The wall between two roller decks is a hollow box, and this piece closes the side that faces a deck. Two per vehicle, 60 a year.

Datum: vehicle centre line and floor. End sheets stand with their inner faces 620.6 mm either side. The box's top plate lies at 650 mm. Three tabs for a chain guard, each 40 mm wide, stand on its front at −470, 0 and 470 mm, between 420 and 427 mm high. The conveyor's frame in front reaches 395 mm and its roller ends must stay accessible below.

Two reflectors with M8 studs face photocells across the deck, 478 mm high, where they see the pallet's blocks. They start at −400 and 540 mm, but commissioning may move them sideways by any amount.

A partition on top presses up or down with 3 kN at 476 mm either side of centre.

Because the reflectors may move anywhere sideways, one slot 9 mm high and 1,181 mm long replaces separate holes. It lies at 478 mm and leaves 30 mm of solid sheet at each end.

The rest is a flat rectangle of 3.04 mm S235, laser-cut, 1,241 mm long to fit between the end sheets. It rises from 414 to 650 mm. The top plate is welded on its upper edge. The lower edge ends just under the guard tabs, so they have sheet behind their full height, and stays 19 mm above the conveyor's frame.

The slot must not weaken the wall, so I count only the strip above it, 167 mm deep. The partition's 3 kN acts 145 mm from each end, a moment of 435 N m. On 3.04 × 167² / 6 = 14,100 mm³ that is 31 MPa. The sheet is powder coated with the welded box.

The model, in build123d:

```python
"""Divider face."""

import math
from build123d import *

T3 = 3.04
T8 = 7.94
T25 = 25.4
CLEAR = {3: 3.4, 4: 4.5, 5: 5.5, 6: 6.6, 8: 9, 10: 11, 12: 13.5}  # clearance holes
FIT_GAP = 3
SIDES = (1, -1)  # left, right
HALF = 660
INSIDE = HALF - T8
WALL_TOP = 658
HOUSING_HALF = INSIDE - FIT_GAP
FACE_HALF = HOUSING_HALF - T25 - T3
SENSOR_Z = 478
FACE_LOW = 414
EAR_Z, SIDE_BEAM = (505, 550), (630, 536)  # only for the wall across the deck, whose ears hold light beams; this face has no ears


def outline(points):
    """A face through corners (u, v) or (u, v, radius)."""
    spots, ends = [Vector(*p[:2]) for p in points], []
    for k, p in enumerate(spots):
        r = points[k][2] if len(points[k]) > 2 else 0
        a, b = (spots[k - 1] - p).normalized(), (spots[(k + 1) % len(spots)] - p).normalized()
        half = math.acos(max(-1, min(1, a.dot(b)))) / 2
        ends.append((p + a * r / math.tan(half), p + (a + b).normalized() * (r / math.sin(half) - r), p + b * r / math.tan(half)) if r else (p,))
    edges = []
    for this, after in zip(ends, ends[1:] + ends[:1]):
        if len(this) == 3:
            edges.append(Edge.make_three_point_arc(*this))
        edges.append(Edge.make_line(this[-1], after[0]))
    face = Face(Wire(edges))
    return face if face.normal_at().Z > 0 else -face


def mirrored(half):
    """A symmetric outline from its half at positive u."""
    return half + [(-p[0], *p[1:]) for p in half[::-1]]


def circles(d, points):
    with Locations(*points):
        Circle(d / 2, mode=Mode.SUBTRACT)


def slots(size, points, rotation=0):
    with Locations(*points):
        SlotOverall(*size, rotation=rotation, mode=Mode.SUBTRACT)


ears = False

with BuildPart() as face:
    with BuildSketch(Plane.XZ):
        ear = [(FACE_HALF, EAR_Z[0]), *[(HOUSING_HALF - T8, z, 3) for z in EAR_Z], (FACE_HALF, EAR_Z[1])] * ears
        add(outline(mirrored([(FACE_HALF, FACE_LOW), *ear, (FACE_HALF, WALL_TOP - T8)])))
        slots((2 * FACE_HALF - 60, CLEAR[8]), [(0, SENSOR_Z)])
        if ears:
            slots((220, 52), [(s * 450, 606) for s in SIDES])
            circles(CLEAR[8], [(s * SIDE_BEAM[0], SIDE_BEAM[1]) for s in SIDES])
    extrude(amount=-T3)

result = face.part
```
